Background: a centrifugal filter holds 15 mL of protein sample in this part, which hangs in a tube under a screw cap. Datum: the tube's rim.

- Rim: flat, 27.5 to 29.5 mm across. Bore 26.9 mm just below it, 25.5 mm at 69 mm down. Filtrate rises to 74 mm down.
- The cap's soft liner has its free face 3.7 mm above the rim and needs 0.3 mm of squeeze. The ring that keeps it in the cap is 29.7 mm across, at 3.5 mm above the rim.
- Two clear ABS filter plates face each other, leaning 3 degrees and opening upward, 3.5 mm apart at 61.7 mm down. Each has a 0.15 mm membrane on a rim 15.6 × 29.9 × 2 mm, with corner radii of 4.4 mm below and 2 mm above; its back, 2 mm thick, is set in 1.2 mm all round. They reach 2.4 mm below that level.
- 200 µL must stay below that level, readable from 250 to 1,500 µL.
- Displaced air must get in with the cap shut, at any turn in a tilted rotor.
- Loads: 1,120 N downward, 1.25 MPa in the reservoir, 930 N outward per plate.
- No adhesive.

Two plates must be held against 930 N each and sealed without adhesive, so the body is injection moulded round them. It grips each rim and forms a 2 mm lip behind it; shear there is 930 / (85 × 2) = 5.5 MPa. Clear ABS fuses with the plates and shows the level.

The reservoir is 26.5 mm across with a 1.8 mm wall. Its floor slopes at 20 degrees into the slot, so the sample drains down. The slot's floor lies 4.7 mm below the drain level, which leaves 200 µL.

A 4 mm flange sits on the rim and reaches the liner with its 0.3 mm squeeze. The wall below it carries 1,120 / 139 = 8 MPa, and an elliptic cove, 0.5 × 1 mm, eases the corner.

Air leaves the tube by a notch 0.4 mm high under the flange. It enters through a groove in the top that runs half round, so part of it is always above the sample.

The part in FreeCAD (millimetres):

```python
"""Insert body. Heights run up from its foot, which hangs 69 mm below the tube's rim."""

import math
import FreeCAD as App
import Part
from FreeCAD import Vector

ROOT_R = 0.3  # inside corners
RIM_D = 29.5
INSERT_H, BOWL_D, SHOULDER_Z, SHOULDER_SLOPE, VALLEY_R = 73, 26.5, 33, 20, 5
FLANGE_T, COVE_W, COVE_H, LEAD_IN = 4, 0.5, 1, 0.5  # the flange, and the elliptic cove that leads its load into the wall
BOWL_WALL, FLOOR, FLOOR_R, WEDGE_WALL, SLOT_R, DRAFT = 1.8, 2.6, 2, 2.4, 1.2, 0.6
WEDGE_D, KNEE_D, KNEE_Z, KNEE_R, FOOT_D, FOOT_R, BLEND_R = 23.6, 23, 7, 4, 10, 12, 1
CHEEK_W, CHEEK_DROP, CHEEK_H, CHEEK_R, CHEEK_TOP_R, BEVEL = 15.6, 3.8, 30.8, 5, 2.5, 50  # the flat of each broad face
LEAN, GAP = 3, 3.5  # each membrane's lean, and their gap at the dead stop
DEAD_STOP = 7.3  # 200 uL stay below the drains
VENT_W, VENT_DEPTH, NOTCH_R, NOTCH_DEPTH = 1, 0.9, 4, 0.4  # the air's way past the flange
OPEN_W, OPEN_H = 14.2, 26.8  # 3.8 cm2 a side
PLATE_DROP, PLATE_R, PLATE_TOP_R = 2.4, 4.4, 2
PLATE_T = 4  # even and unribbed; it spans the slot under 2 MPa, and a thinner one overloads the slot's corners
SEAL, MEMBRANE_T = 0.7, 0.15  # heat-sealed land
TONGUE_W, TONGUE_T, PLATE_DRAFT = 1.2, 2, 2  # the plate's rim, round which the body is moulded
INSERT_MARKS = (250, 500, 1000, 1500)
TICK_W, TICK_DEPTH = 0.4, 0.15
FLANGE_Z = INSERT_H - FLANGE_T
MOUTH_R = BOWL_D / 2 - BOWL_WALL
VENT_R = (MOUTH_R + LEAD_IN + RIM_D / 2) / 2
WEDGE_TOP = SHOULDER_Z + 7
PLATE_W, PLATE_H = OPEN_W + 2 * SEAL, PLATE_DROP + OPEN_H + SEAL
BACK = MEMBRANE_T + PLATE_T
X, Y, Z = Vector(1, 0, 0), Vector(0, 1, 0), Vector(0, 0, 1)
# x runs across the panel, y up it, and z towards the slot
PANEL = App.Placement(Vector(GAP / 2, 0, DEAD_STOP),
                      App.Rotation(Y, LEAN) * App.Rotation(Z, -90) * App.Rotation(X, 90))
PANELS = [App.Placement(Vector(), App.Rotation(Z, turn)) * PANEL for turn in (0, 180)]


def level(room, microlitres):
    """The height to which that volume fills a room."""
    low, high = 0, INSERT_H
    while high - low > 0.02:
        z = (low + high) / 2
        below = Part.makeBox(RIM_D, RIM_D, z, Vector(-RIM_D / 2, -RIM_D / 2, 0))
        low, high = (z, high) if room.common(below).Volume < microlitres else (low, z)
    return round(z, 1)


def tick_pair(r, z, start, end):
    """Two V grooves round a wall of radius r, between these angles to each side of the front."""
    tip = Vector(r - TICK_DEPTH, 0, z)
    profile = Part.Face(Part.makePolygon([
        tip, Vector(r + TICK_DEPTH, 0, z - TICK_W), Vector(r + TICK_DEPTH, 0, z + TICK_W), tip]))
    return [profile.rotated(Vector(), Z, angle - 90).revolve(Vector(), Z, end - start) for angle in (start, -end)]


def meeting_edges(form, parts):
    """The edges of a fused form along which its parts meet."""
    edges = []
    for edge in form.Edges:
        middle = Part.Vertex(edge.valueAt((edge.FirstParameter + edge.LastParameter) / 2))
        if all(part.distToShape(middle)[0] < 0.001 for part in parts):
            edges.append(edge)
    return edges


def arc(centre, start, end):
    """The short arc between two points round a centre."""
    middle = centre + ((start + end) * 0.5 - centre).normalize() * (start - centre).Length
    return Part.Arc(start, middle, end).toShape()


def bowl(wall, floor):
    """The round reservoir on its V floor, less these walls."""
    r, vee = BOWL_D / 2 - wall, SHOULDER_Z + floor
    slope = math.radians(SHOULDER_SLOPE)
    rise = vee + BOWL_D * math.tan(slope)
    valley_r = VALLEY_R - floor
    x = valley_r * math.sin(slope)
    z = vee + x * math.tan(slope)
    bottom = vee + valley_r / math.cos(slope) - valley_r
    sides = Part.makePolygon([Vector(px, -BOWL_D, pz) for px, pz in (
        (x, z), (BOWL_D, rise), (BOWL_D, INSERT_H), (-BOWL_D, INSERT_H), (-BOWL_D, rise), (-x, z))])
    valley = Part.Arc(Vector(-x, -BOWL_D, z), Vector(0, -BOWL_D, bottom), Vector(x, -BOWL_D, z)).toShape()
    vault = Part.Face(Part.Wire(sides.Edges + [valley])).extrude(Vector(0, 2 * BOWL_D, 0))
    return Part.makeCone(r - INSERT_H * math.tan(math.radians(DRAFT)), r, INSERT_H).common(vault)


def spindle(wall, floor):
    """The round body that gives the wedge its narrow faces and its foot, less these walls."""
    foot = Vector(FOOT_D / 2 - wall / 2, 0, floor)
    knee = Vector(KNEE_D / 2 - wall, 0, KNEE_Z + floor / 4)
    top = Vector(WEDGE_D / 2 - wall, 0, WEDGE_TOP)
    axis_low, axis_high = Vector(0, 0, floor), Vector(0, 0, WEDGE_TOP)
    bulge_r, r = FOOT_R - wall, KNEE_R - wall
    chord = knee - foot
    sagitta_line = Vector(-chord.z, 0, chord.x).normalize()
    centre = (foot + knee) * 0.5 + sagitta_line * math.sqrt(bulge_r ** 2 - chord.Length ** 2 / 4)

    def rounding(corner, end):
        """The centre of a corner's fillet, and its ends on the straight side and on the bulge."""
        along = (end - corner).normalize()
        inward = centre - corner
        inward = (inward - along * inward.dot(along)).normalize()
        start = corner + inward * r - centre
        reach = start.dot(along)
        spoke = start - along * (reach + math.sqrt(reach ** 2 - start.dot(start) + (bulge_r - r) ** 2))
        return centre + spoke, centre + spoke - inward * r, centre + spoke * (bulge_r / (bulge_r - r))

    foot_centre, foot_flat, foot_bulge = rounding(foot, axis_low)
    knee_centre, knee_flat, knee_bulge = rounding(knee, top)
    outline = Part.Wire([
        Part.makeLine(axis_low, foot_flat),
        arc(foot_centre, foot_flat, foot_bulge),
        arc(centre, foot_bulge, knee_bulge),
        arc(knee_centre, knee_bulge, knee_flat),
        Part.makeLine(knee_flat, top),
        Part.makeLine(top, axis_high),
        Part.makeLine(axis_high, axis_low),
    ])
    return Part.Face(outline).revolve(Vector(), Z, 360)


def tablet(width, height, drop, low_r, top_r, depth, taper=0):
    """A block on a broad face, reaching so far below the dead stop; its lower corners follow the foot.
    It narrows along its depth by the taper."""
    grow = -abs(depth) * math.tan(math.radians(taper))
    far = Vector(0, 0, depth)
    corners = (
        (width / 2 - top_r, height - drop - top_r, top_r),
        (top_r - width / 2, height - drop - top_r, top_r),
        (low_r - width / 2, low_r - drop, low_r),
        (width / 2 - low_r, low_r - drop, low_r),
    )
    faces, rails, near_rim, far_rim = [], [], [], []
    for turn, (x, y, r) in zip((0, 90, 180, 270), corners):
        centre = Vector(x, y, 0)
        for angle in (turn, turn + 90):
            out = Vector(math.cos(math.radians(angle)), math.sin(math.radians(angle)), 0)
            rails.append((centre + out * r, centre + out * (r + grow) + far))
        faces.append(Part.makeLine(*rails[-2]).revolve(centre, Z, 90))
        near_rim.append(Part.makeCircle(r, centre, Z, turn, turn + 90))
        far_rim.append(Part.makeCircle(r + grow, centre + far, Z, turn, turn + 90))
    for i in (1, 3, 5, 7):
        (a, b), (c, d) = rails[i], rails[(i + 1) % 8]
        faces.append(Part.Face(Part.makePolygon([a, b, d, c, a])))
        near_rim.append(Part.makeLine(a, c))
        far_rim.append(Part.makeLine(b, d))
    for rim in (near_rim, far_rim):
        faces.append(Part.Face(Part.Wire(Part.sortEdges(rim)[0])))
    return Part.makeSolid(Part.makeShell(faces))


def sample_room():
    """The insert's inside: the slot between the membranes and the reservoir above it, which together hold 15 mL
    and headspace, with a lead-in at the mouth."""
    reservoir = bowl(BOWL_WALL, FLOOR)
    reservoir = reservoir.makeFillet(FLOOR_R, [e for e in reservoir.Edges if isinstance(e.Curve, Part.Ellipse)])
    slot = spindle(WEDGE_WALL, FLOOR)
    inner_side = Part.makeBox(2 * INSERT_H, 2 * INSERT_H, INSERT_H, Vector(-INSERT_H, -INSERT_H, 0))
    for panel in PANELS:
        slot = slot.common(inner_side.transformed(panel.toMatrix()))
    left, *_, right = sorted(slot.Faces, key=lambda f: f.CenterOfMass.x)
    slot = slot.makeFillet(SLOT_R, [e for e in left.Edges + right.Edges if e.CenterOfMass.z < WEDGE_TOP - 1])
    room = slot.fuse(reservoir)
    room = room.makeFillet(BLEND_R, meeting_edges(room, (slot, reservoir)))
    lead_in = Part.makeCone(MOUTH_R - LEAD_IN, MOUTH_R + LEAD_IN, 2 * LEAD_IN, Vector(0, 0, INSERT_H - 2 * LEAD_IN))
    return room.fuse(lead_in)


def insert_blank():
    """The insert's outside: the wedge with its bevelled cheeks, blended into the reservoir, and the flange."""
    slope = math.tan(math.radians(DRAFT))
    wall = BOWL_D / 2 - (FLANGE_T + COVE_H) * slope
    wedge = spindle(0, 0)
    cheek = tablet(CHEEK_W, CHEEK_H, CHEEK_DROP, CHEEK_R, CHEEK_TOP_R, WEDGE_D, -BEVEL)
    cheek = cheek.translated(Vector(0, 0, -BACK))
    for panel in PANELS:
        wedge = wedge.common(cheek.transformed(panel.toMatrix()))

    cove_top = Vector(wall + COVE_W, 0, FLANGE_Z)
    cove_foot = Vector(wall, 0, FLANGE_Z - COVE_H)
    cove = Part.Ellipse(cove_top, cove_foot, Vector(wall + COVE_W, 0, FLANGE_Z - COVE_H)).toShape(0, math.pi / 2)
    rim = Part.makePolygon([
        cove_foot, Vector(0, 0, FLANGE_Z - COVE_H), Vector(0, 0, INSERT_H), Vector(RIM_D / 2, 0, INSERT_H),
        Vector(RIM_D / 2 - FLANGE_T * slope, 0, FLANGE_Z), cove_top])
    flange = Part.Face(Part.Wire([cove] + rim.Edges)).revolve(Vector(), Z, 360)
    reservoir = bowl(0, 0).fuse(flange).removeSplitter()

    form = wedge.fuse(reservoir)
    return form.makeFillet(BLEND_R, meeting_edges(form, (wedge, reservoir)))


def channel(width, depth):
    """The section of a groove with drafted sides, hanging from its mouth."""
    mouth, bed = width / 2, width / 2 - depth / math.tan(math.radians(75))
    return Part.Face(Part.makePolygon([
        Vector(-mouth, 0, 0), Vector(mouth, 0, 0), Vector(bed, 0, -depth), Vector(-bed, 0, -depth),
        Vector(-mouth, 0, 0)]))


def air_notch():
    """A scallop under the flange, by which displaced air leaves the tube."""
    notch = Part.makeCylinder(NOTCH_R, FLANGE_T, Vector(0, -BOWL_D / 2, FLANGE_Z + NOTCH_DEPTH - NOTCH_R),
                              Vector(0, -1, 0))
    return notch.makeFillet(COVE_W, [e for e in notch.Edges if isinstance(e.Curve, Part.Circle)])


def air_groove():
    """The air's way on into the reservoir, under the liner. It goes half round the flange, so that
    some of it lies above the sample however the unit is turned in a fixed-angle rotor."""
    section = channel(VENT_W, VENT_DEPTH)
    groove = section.rotated(Vector(), Z, 90).translated(Vector(0, VENT_R, INSERT_H)).revolve(Vector(), Z, 180)
    for start in (VENT_R + VENT_W / 2, VENT_W / 2 - VENT_R):  # open inward at the back, and outward at the front
        groove = groove.fuse(section.translated(Vector(0, start, INSERT_H)).extrude(Vector(0, -FLANGE_T, 0)))
    return groove.removeSplitter()


def scale_ticks(room):
    """Ticks on the wedge's front, from each side of the slot out over the edge."""
    ticks = []
    for volume in INSERT_MARKS:
        z = level(room, volume)
        r = (KNEE_D + (WEDGE_D - KNEE_D) * (z - KNEE_Z) / (WEDGE_TOP - KNEE_Z)) / 2
        slot = GAP / 2 + (z - DEAD_STOP) * math.tan(math.radians(LEAN))
        ticks += tick_pair(r, z, math.degrees(math.asin(slot / r)), 45)
    return Part.makeCompound(ticks)


def plate_blank():
    """The tongue that carries the membrane's seal, and the back that lies flush with the wedge's cheek."""
    ledge_z = -MEMBRANE_T - TONGUE_T
    tongue = tablet(PLATE_W, PLATE_H, PLATE_DROP, PLATE_R, PLATE_TOP_R, -TONGUE_T, -PLATE_DRAFT)
    back = tablet(PLATE_W - 2 * TONGUE_W, PLATE_H - 2 * TONGUE_W, PLATE_DROP - TONGUE_W,
                  PLATE_R - TONGUE_W, PLATE_TOP_R - TONGUE_W, TONGUE_T - PLATE_T, PLATE_DRAFT)
    plate = tongue.translated(Vector(0, 0, -MEMBRANE_T)).fuse(back.translated(Vector(0, 0, ledge_z)))
    ledge = [f for f in plate.Faces if abs(f.CenterOfMass.z - ledge_z) < 0.001][0]
    root = [e for w in ledge.Wires if not w.isSame(ledge.OuterWire) for e in w.Edges]
    return plate.makeFillet(ROOT_R, root)


def make_membrane():
    return tablet(PLATE_W, PLATE_H, PLATE_DROP, PLATE_R, PLATE_TOP_R, -MEMBRANE_T)


room = sample_room()
body = insert_blank().cut([room, air_notch(), air_groove(), scale_ticks(room)])
# It is moulded round the plates: flush with the membranes, and with a lip behind each tongue
inlays = [plate_blank(), make_membrane()]
body = body.cut([inlay.transformed(panel.toMatrix()) for panel in PANELS for inlay in inlays])

result = body
Part.show(result)
```
